- Pushes a sliding shoe against the inside of a track belt, to keep it tight.
- Datum: the track unit's hub centre; z outward along the strut.
- Socket in the hub: 20.5 bore, floor at z = 44, mouth at z = 76. A 2.9 mm screw enters it from one side at z = 70.
- Fixed guide post inside: 12.7 diameter, ending at z = 131.
- Spring: 12 diameter, stands on the post's end, pushes with about 8 N.
- Shoe: 64 × 54 × 5, its back at z = 167.5 in the normal position, with two 2.9 mm screws 22 apart.
- Travel: 12 inward over stones, 10 outward when the belt is off. It must not turn or fall out.
- A stone can press it home with 245 N.
- Sand and sea water; 120 a year.

Tube, flared head and slot print as one piece in PA12 powder, which also slides well when wet.

The tube is 20 outside and 13.2 inside, so it has 0.25 of play a side in the socket and on the post. Only fine sand passes that, and it can settle on the socket's closed floor and shorten the travel inward. Beach sand also has many grains of 0.25 to 0.5, which can lodge in the gap and hold the strut against its 8 N spring. After a run on sand, each strut must be rinsed and pressed in by hand until it goes in the full 12 and springs back freely. It starts at z = 56 and meets the socket's floor after exactly 12 of travel. Pressed home, its chamfered end bears 245 N / 115 mm² = 2.1 MPa.

The bore is closed at z = 164.5 by a 3 mm plate, which leaves the spring 33.5. The plate matches the shoe, and a flare below it carries its edges and gives the two pilots depth.

A 3.4 mm slot runs along the screw. It allows the travel both ways, stops the strut from turning and keeps it in. A 4 mm hole near the spring lets water and sand out.

The model, in OpenSCAD:

```openscad
// Strut. Carries a shoe behind a run of the belt; it stands along z from the hub's centre, and slides in its socket and on its post.

$fn = 96;

WHEEL_R = 75;  // ring wheel
WHEEL_CIRCLE = 175;  // hub to wheel centre
STRUT_D = 20;
STRUT_R = 56;
STRUT_SOCKET_END = 76;
// the struts are sprung, and tension the belt; ashore the lowest gives way until the wheels stand
STRUT_IN = 12;
STRUT_OUT = 10;
STRUT_PLAY = 0.25;
POST_D = 12.7;
POST_END = 131;
SHOE_L = 64;
SHOE_W = 54;
SHOE_T = 3;
PAD_T = 5;
PAD_SCREWS = 22;
BELT_BOW = 10;  // each shoe holds its run of the belt out that far
BELT_RUN = WHEEL_CIRCLE / 2 + WHEEL_R + BELT_BOW;  // hub to the face of a shoe
CROSS_SCREW = 6;
TAP_PILOT = 2.3;  // for 2.9 mm tapping screws
CLEAR_3 = 3.4;  // hole for an M3 screw

STRUT_SCREW = STRUT_SOCKET_END - CROSS_SCREW;
STRUT_TOP = BELT_RUN - PAD_T;

neck = STRUT_TOP - SHOE_T;
bore = POST_D / 2 + STRUT_PLAY;
eps = 0.01;

// the flare leaves the shaft tangentially and ends at the rim under the shoe
rim_r = SHOE_W / 2 - 1;
flare_z = STRUT_TOP - 22;
flare_w = rim_r - STRUT_D / 2;
flare_h = neck - 1 - flare_z;
flare_r = (flare_w * flare_w + flare_h * flare_h) / (2 * flare_w);
flare_angle = asin(flare_h / flare_r);
flare_steps = 24;

module shaft() {
    rotate_extrude()
        polygon(concat(
            [[0, neck + eps], [0, STRUT_R], [STRUT_D / 2 - 0.6, STRUT_R], [STRUT_D / 2, STRUT_R + 0.6]],
            [for (i = [0 : flare_steps])
                let (a = flare_angle * i / flare_steps)
                [STRUT_D / 2 + flare_r * (1 - cos(a)), flare_z + flare_r * sin(a)]],
            [[rim_r, neck + eps]]
        ));
}

module shoe() {
    translate([0, 0, neck])
        linear_extrude(SHOE_T)
            offset(r = 3)
                square([SHOE_L - 6, SHOE_W - 6], center = true);
}

module post_bore() {
    rotate_extrude()
        polygon([
            [0, STRUT_R - eps], [bore + 0.6, STRUT_R - eps], [bore + 0.6, STRUT_R],
            [bore, STRUT_R + 0.6], [bore, neck], [0, neck]
        ]);
}

// a hole through the +y wall only
module side_hole(d, z) {
    translate([0, 0, z])
        rotate([-90, 0, 0])
            cylinder(d = d, h = STRUT_D);
}

module strut() {
    difference() {
        union() {
            shaft();
            shoe();
        }
        post_bore();
        hull() {
            side_hole(CLEAR_3, STRUT_SCREW - STRUT_OUT - 0.5);
            side_hole(CLEAR_3, STRUT_SCREW + STRUT_IN + 0.5);
        }
        side_hole(4, POST_END + 12);  // lets water and sand out
        for (x = [-PAD_SCREWS / 2, PAD_SCREWS / 2])
            translate([x, 0, STRUT_TOP - 10.5])
                cylinder(d = TAP_PILOT, h = 10.5 + eps);
    }
}

strut();
```
